Three gears sit one behind the other at the rear of a robot's forearm, on three nested shafts. Design the middle gear. Its front face is zero; count backwards.

It sits on a 40 mm tube that ends at 27 mm, with a 10 mm key that stands 3 mm above the tube. A 6008 bearing (40 x 68 x 15) touches the front face. Only its inner ring, 48.5 mm across, turns with the gear. A 6204 bearing (20 x 47 x 14) for the innermost shaft has to be housed in this gear, from 29 to 43 mm.

The driving pinion has 32 teeth of module 2, from 20 to 44 mm, on an axis 100 mm away. The next gear's teeth begin at 45 mm. Another pinion's hub passes 77 mm from the gear's axis.

Peak torque is 64 N m in both directions, at 1,800 rpm, in grease. One per robot, 400 a year.

Centres of 100 mm with 32 teeth of module 2 leave 68 teeth for the wheel. It measures 140 mm over the tips and clears the passing hub by 7 mm.

The toothed rim is 22 mm wide, from 21 to 43 mm, inside the pinion's width by 1 mm at each side. It stops 2 mm before the next gear. The 6204's seat is bored into the rim's rear, so this bearing takes no extra length.

At the front a 49 mm nose, 2 mm high, touches only the inner ring of the 6008. Behind it the hub widens to 64 mm and stays off the ring that doesn't turn with it.

The bore is 0.06 mm under the shaft's size and is shrunk on, so the wheel runs true and can't rock on its key when the torque reverses. The key carries the torque safely.

At the front the keyway is open outward through the nose, 10 mm wide over the nose's full 2 mm height. Closed, it would leave a strip only 1.2 mm thick there, and 0.7 mm at the corners; hardened right through and stretched by the shrink fit, this strip could crack and drop chips into the gears. The rest of the nose still supports the 6008's inner ring, and the hub behind it keeps 8 mm over the keyway.

Blank, teeth and keyway are cut in 16MnCr5. Case-hardening resists wear, and grinding afterwards takes out the distortion.

CAD program (CadQuery, mm):

```python
"""J5 wheel."""

import math
import cadquery as cq

KEY_WIDTH, KEY_HIGH = 10, 3
KEY_ROOM = 0.3
SHRINK = 0.0015  # interference of the shaft wheels, as a share of their bore
SNUG = 0.014  # interference of deep-groove ball bearings (k5, N7)
BACKLASH = 0.12
B6204 = (20, 47, 14)


def polar(r, angle):
    return r * math.cos(math.radians(angle)), r * math.sin(math.radians(angle))


def tooth_ring(module, teeth, z0):
    """An involute wheel's outline, 20 degrees, with a tooth on +x."""
    pitch = module * teeth / 2
    base, tip, root = pitch * math.cos(math.radians(20)), pitch + module, pitch - 1.25 * module

    def involute(r):
        angle = math.acos(min(base / r, 1))
        return math.tan(angle) - angle

    def point(r, k, side):
        half = (math.pi * module / 2 - BACKLASH) / (2 * pitch) + involute(pitch) - involute(r)
        return polar(r, 360 * k / teeth + side * math.degrees(half))

    middle = (root + 2 * tip) / 3 - 0.45 * module
    ring = cq.Workplane("XY", origin=(0, 0, z0)).moveTo(*point(root, -1, 1))
    for k in range(teeth):
        ring = (
            ring.lineTo(*point(root, k, -1))
            .threePointArc(point(middle, k, -1), point(tip, k, -1))
            .threePointArc(polar(tip, 360 * k / teeth), point(tip, k, 1))
            .threePointArc(point(middle, k, 1), point(root, k, 1))
        )
    return ring.close()


WHEEL_MODULE = 2
WHEEL_TEETH = 68
WHEEL_FACE = 22
WHEEL_L = 43
SHAFT = 40
NOSE = 49
HUB = 64

z0, z1 = WHEEL_L - WHEEL_FACE, WHEEL_L
bore = SHAFT * (1 - SHRINK) / 2
seat, floor = (B6204[1] - SNUG) / 2, z1 - B6204[2]

# Toothed rim, hub and nose
gear = (
    tooth_ring(WHEEL_MODULE, WHEEL_TEETH, z0)
    .extrude(WHEEL_FACE)
    .union(cq.Workplane("XY", origin=(0, 0, 2)).circle(HUB / 2).extrude(z0 - 2))
    .union(cq.Workplane("XY").circle(NOSE / 2).extrude(2))
)

# Bore and bearing seat, with their lead-in chamfers
inside = (
    cq.Workplane("XZ")
    .polyline([
        (0, 0), (bore + 0.5, 0), (bore, 0.5), (bore, floor),
        (seat, floor), (seat, z1 - 0.5), (seat + 0.5, z1), (0, z1),
    ])
    .close()
    .revolve(360, (0, 0), (0, 1))
)
gear = gear.cut(inside)

# The keyway of the hub, toward +x
width = KEY_WIDTH + 0.02
keyway = cq.Workplane("XY").box(SHAFT / 2 + KEY_HIGH + KEY_ROOM, width, floor, centered=(False, True, False))

# Opens the keyway outward through the nose, which would close it with a strip only 1.2 mm thick
opening = cq.Workplane("XY", origin=(0, 0, -1)).box(NOSE / 2 + 1, width, 3, centered=(False, True, False))

result = gear.cut(keyway).cut(opening)
```
